Design the hub that joins a motor's magnet ring to its hollow shaft and also carries the brake star. All heights are from the joint's output face.

The magnet ring has a 51 bore and lies from 54.5 to 73.5; it will be bonded. Its air gap to the stator is only 0.6 mm. The shaft is steel, 25 across up to a shoulder at 69.5, then 23.03, with a 19.5 bore. The brake star, 1.5 thick with a 30.1 bore, rests at 79.5. Spring washers and a shim, 30 bore and 38 outside, press on it from above, and a standard 30 mm shaft circlip, 1.5 thick, holds them from 84.1. A circuit board begins at 89.

The shaft turns at 3,030 rpm. Motor and slipping brake each put up to 2.3 N m through the hub. Quantity: 9,000 a year.

With a 0.6 mm air gap, run-out matters most. I turn the hub from C45 bar and cut its 23 bore and the magnets' seat in one chucking.

The bore is pressed on the 23.03 shaft from 69.5 to 87.7, against the shaft's shoulder. That grip gives roughly 27 MPa on 1,300 mm², or 27 × 1,300 × 0.12 × 11.5 mm = 48 N m, far above the 2.3 N m needed, so there is no key.

The magnet seat is 50.95, which leaves a thin film for adhesive, and a 54 rim sets the ring's height. Under the web the hub is only a sleeve with a 45 bore, which saves mass that the motor would have to spin up.

Above it, a 37 shoulder at 79.5 is the star's friction face. The star and washers run on a 29.95 neck with a 28.6 groove for the circlip. The neck ends 2.1 mm past the groove, and 1.3 mm below the board.

The model, in FreeCAD:

```python
"""Large rotor hub."""

import FreeCAD as App
import Part
from FreeCAD import Vector
import math


class Sizes:
    """A named set of sizes."""


LARGE = Sizes()
LARGE.seat = 50  # heights in the gear
LARGE.hub_seat = 23
LARGE.stack, LARGE.coil, LARGE.coil_gap, LARGE.rotor_bore = 15, 5.5, 1, 51  # frameless motor
LARGE.star, LARGE.star_t, LARGE.star_bore = 79.5, 1.5, 30  # brake star
LARGE.wave, LARGE.waves, LARGE.wave_t = 1.6, 3, 0.5  # its nested washers: the joint slips at 175 to 235 N m
LARGE.clip_t, LARGE.clip_groove, LARGE.clip_edge = 1.5, 28.6, 2.1  # DIN 471
BOND = 0.05
SHIM_T = 0.5

j = LARGE
j.stack_from = j.seat + j.coil_gap + j.coil
j.stack_to = j.stack_from + j.stack
j.clip = j.star + j.star_t + j.wave + (j.waves - 1) * j.wave_t + SHIM_T


def corners(profile):
    """(radius, z) of a closed turned profile, given as (diameter, z) or (diameter, z, chamfer)."""
    out = []
    for before, here, after in zip(profile[-1:] + profile[:-1], profile, profile[1:] + profile[:1]):
        r, z = here[0] / 2, here[1]
        if len(here) == 2:
            out.append((r, z))
            continue
        for other in (before, after):
            dr, dz = other[0] / 2 - r, other[1] - z
            length = math.hypot(dr, dz)
            out.append((r + here[2] * dr / length, z + here[2] * dz / length))
    return out


def half_section(profile):
    points = [Vector(r, 0, z) for r, z in corners(profile)]
    return Part.Face(Part.makePolygon(points + points[:1]))


def rotor_hub_profile(j):
    foot, shoulder, seat, neck = j.stack_from - 2, j.stack_to + 2, j.rotor_bore - BOND, j.star_bore - BOND
    groove_to = j.clip + j.clip_t
    top, groove_from = groove_to + j.clip_edge, j.clip - 0.1
    return [(j.rotor_bore - 6, foot), (seat, foot, 0.5), (seat, shoulder), (j.rotor_bore + 3, shoulder), (j.rotor_bore + 3, shoulder + 1.5, 0.3),
            (j.star_bore + 7, shoulder + 1.5), (j.star_bore + 7, j.star), (neck, j.star), (neck, groove_from), (j.clip_groove, groove_from),
            (j.clip_groove, groove_to), (neck, groove_to), (neck, top, 0.4), (j.hub_seat, top), (j.hub_seat, j.stack_to - 2, 0.2),
            (j.rotor_bore - 6, j.stack_to - 2)]


profile = rotor_hub_profile(j)

result = half_section(profile).revolve(Vector(0, 0, 0), Vector(0, 0, 1), 360)
Part.show(result)
```
